- Outlet and valve seat of the water key on a cornet's tuning crook. One per instrument, 500 a year.
- The crook is 12 mm tube bent to a centre-line radius of 20 mm. The piece sits on the outside of the bend, over a drain hole of 3.4 mm.
- Datum: the tube's outer crest at that hole.
- A sprung lever presses a flat cork, 8 mm across and 3 mm thick, square onto the piece. When shut, the cork's free face lies 3.4 mm above the datum; it should be squeezed by 0.4 mm.
- The cork's force is about 4 N, and the air inside reaches 0.2 bar at most.
- Silver-brazed to the crook; spit and condensation run through it.

The cork has to be squeezed 0.4 mm, so the lip stands 3.8 mm above the crest. The nose is a cone narrowing to 4 mm at the lip. Round the 3.4 mm hole that leaves a land only 0.3 mm wide, which beds into the cork: 4 N over 3.5 mm² is 1.1 MPa, while 0.2 bar lifts with only 0.25 N.

A nose alone would have a small seat on a doubly curved tube. I add a diamond foot, about 12.8 by 9.2 mm after rounding its corners and 1.1 mm thick, hollowed to the bent crook with 0.05 mm for braze.

That saddle shape is awkward to machine, so the piece is investment cast in CC754S brass, and the hole is drilled afterwards. It is silver-plated with the crook.

The model, in CadQuery:

```python
"""Main nipple."""

import cadquery as cq

PIPE_D = 12  # leadpipe and large crooks
SOLDER_GAP = 0.05  # round a seat
LEAD_Z = 123.5
MIDDLE_Z = 83.5
MAIN_BEND = (LEAD_Z - MIDDLE_Z) / 2
LIP = 3.8
FOOT_L, FOOT_W = 14, 9.5
DRAIN_D = 3.4
SEAT_D = 4
NIPPLE_D = 6
CAST_T = 1.1


def diamond(length, width, height):
    return (
        cq.Workplane("XY")
        .polyline([(length / 2, 0), (0, width / 2), (-length / 2, 0), (0, -width / 2)])
        .close()
        .extrude(height, both=True)
        .edges("|Z")
        .fillet(0.8)
    )


def crook_under(more=0):
    """The solid crook with its film of solder, seen from a place on its crest, and so much thicker in radius.

    z points out of the bend, x along it.
    """
    axis_z = -(MAIN_BEND + PIPE_D / 2)
    path = (
        cq.Workplane("XZ")
        .moveTo(-MAIN_BEND, axis_z)
        .threePointArc((0, axis_z + MAIN_BEND), (MAIN_BEND, axis_z))
    )
    start = cq.Plane(origin=(-MAIN_BEND, 0, axis_z), xDir=(0, 1, 0), normal=(0, 0, 1))
    return cq.Workplane(start).circle(PIPE_D / 2 + SOLDER_GAP + more).sweep(path)


foot = diamond(FOOT_L, FOOT_W, PIPE_D / 2).intersect(crook_under(CAST_T))

seat = (
    cq.Workplane("XZ")
    .polyline([(0, -2), (NIPPLE_D / 2, -2), (SEAT_D / 2, LIP), (0, LIP)])
    .close()
    .revolve(360, (0, 0), (0, 1))
)

drain = cq.Workplane("XY").circle(DRAIN_D / 2).extrude(PIPE_D, both=True)

result = foot.union(seat).cut(drain).cut(crook_under())
```
